Each of a pool robot's two rollers must be carried by the side plates at its ends; 8,000 robots are built a year. Measured from the centre plane:
- One side plate has a blind seat of 9.9 mm bore from 185 to 200.7 mm, which must grip.
- The other has a blind seat of 10.1 mm bore from 185 to 202 mm, which slips on last.
- The roller's plastic bushes, 10.2 mm in bore, run from 172.3 to 184.3 mm on both sides.
- At a stall the tracks pull a bush sideways with up to 285 N: 190 N in the run from the drive pulley and, if the other roller is jammed, 95 N in the run to that roller. The seats are plastic and should not be twisted.
- The robot weighs only 1.4 N under water, so added mass and trapped air both count.
- Always wet, in chlorinated water.

One axle from plate to plate carries the pull at both ends as bending in itself, where two short stubs would lever on the plastic seats. From the middle of a bush to the middle of its seat is about 15 mm, so the moment is 285 × 15 = 4.3 N m.

A 10 × 1 mm tube has a section modulus of 58 mm³, which gives 74 MPa, against a yield strength of about 200 MPa. A solid bar would add some 160 g to each axle for strength that isn't needed. The length is 402 mm, 0.7 mm less than the distance between the seats' floors, so the axle is captive without clips.

The blind seats would seal about 20 cm³ of air in the bore, or 0.2 N of lift. Two 3 mm cross holes, 140 mm each side of the middle, let it flood. It is 316 tube cut to length, with both ends chamfered to enter the seats. Ordinary stock may be 0.1 mm over or under size, which could take all the grip from one seat or all the play from the other, so the tube is ordered at 10 ±0.05 mm.

The part in build123d (millimetres):

```python
"""Roller axle. A tube that takes the tracks' pull as bending, so that the plates' bosses stay square; two cross holes flood it."""

import math
from build123d import *

DRAFT = 0.6  # degrees, for moulded pieces; the axle has none
AXLE_D = 10
AXLE_WALL = 1
AXLE_END = 201
AXLE_VENT, AXLE_VENT_D = 140, 3


def slope(height, draft=DRAFT):
    return abs(height) * math.tan(math.radians(draft))


def outline(corners, inset=0):
    """The sketch through corners (x, y, radius), listed anticlockwise, moved inward by inset."""
    points, rounds = [Vector(x, y) for x, y, _ in corners], []
    for k, point in enumerate(points):
        into, out = (point - points[k - 1]).normalized(), (points[(k + 1) % len(points)] - point).normalized()
        turn = math.atan2(into.cross(out).Z, into.dot(out))
        inward = Vector(-into.Y - out.Y, into.X + out.X).normalized()
        corner = point + inward * (inset / math.cos(turn / 2))
        radius = corners[k][2] and math.copysign(corners[k][2], turn) - inset
        reach = radius * math.tan(turn / 2)
        rounds.append((corner - into * reach, corner + inward * (radius / math.cos(turn / 2) - radius), corner + out * reach))
    edges = []
    for (start, middle, end), following in zip(rounds, rounds[1:] + rounds[:1]):
        if (start - end).length > 1e-6:
            edges.append(Edge.make_three_point_arc(start, middle, end))
        if (end - following[0]).length > 1e-6:
            edges.append(Edge.make_line(end, following[0]))
    return Face(Wire(edges))


def posts(spots, d, z0, z1, draft=DRAFT, on=Plane.XY):
    """Round bosses or holes, d across at z0, that narrow by the draft toward z1."""
    planes = [Plane(on.from_local_coords((x, y, z0)), x_dir=on.x_dir, z_dir=on.z_dir * math.copysign(1, z1 - z0)) for x, y in spots]
    if not draft:
        return [Solid.make_cylinder(d / 2, abs(z1 - z0), plane) for plane in planes]
    return [Solid.make_cone(d / 2, d / 2 - math.copysign(slope(z1 - z0, draft), draft), abs(z1 - z0), plane) for plane in planes]


def bores(spots, d, z0, z1, on=Plane.XY):
    return posts(spots, d, z0, z1, 0, on)


def turned(profile):
    """A profile of (radius, z) or (radius, z, corner radius), revolved about Z."""
    return Solid.revolve(Plane.XZ * outline([(*point, 0)[:3] for point in profile]), 360, Axis.Z)


CUT = Mode.SUBTRACT
ACROSS = Plane.XZ  # sketches in x and z, extruded toward -y

r, bore = AXLE_D / 2, AXLE_D / 2 - AXLE_WALL
with BuildPart() as axle:
    add(turned([(bore, -AXLE_END), (r - 0.5, -AXLE_END), (r, 0.5 - AXLE_END), (r, AXLE_END - 0.5), (r - 0.5, AXLE_END), (bore, AXLE_END)]))
    add(bores([(0, s * AXLE_VENT) for s in (-1, 1)], AXLE_VENT_D, -AXLE_D, AXLE_D, ACROSS), mode=CUT)

result = axle.part
```
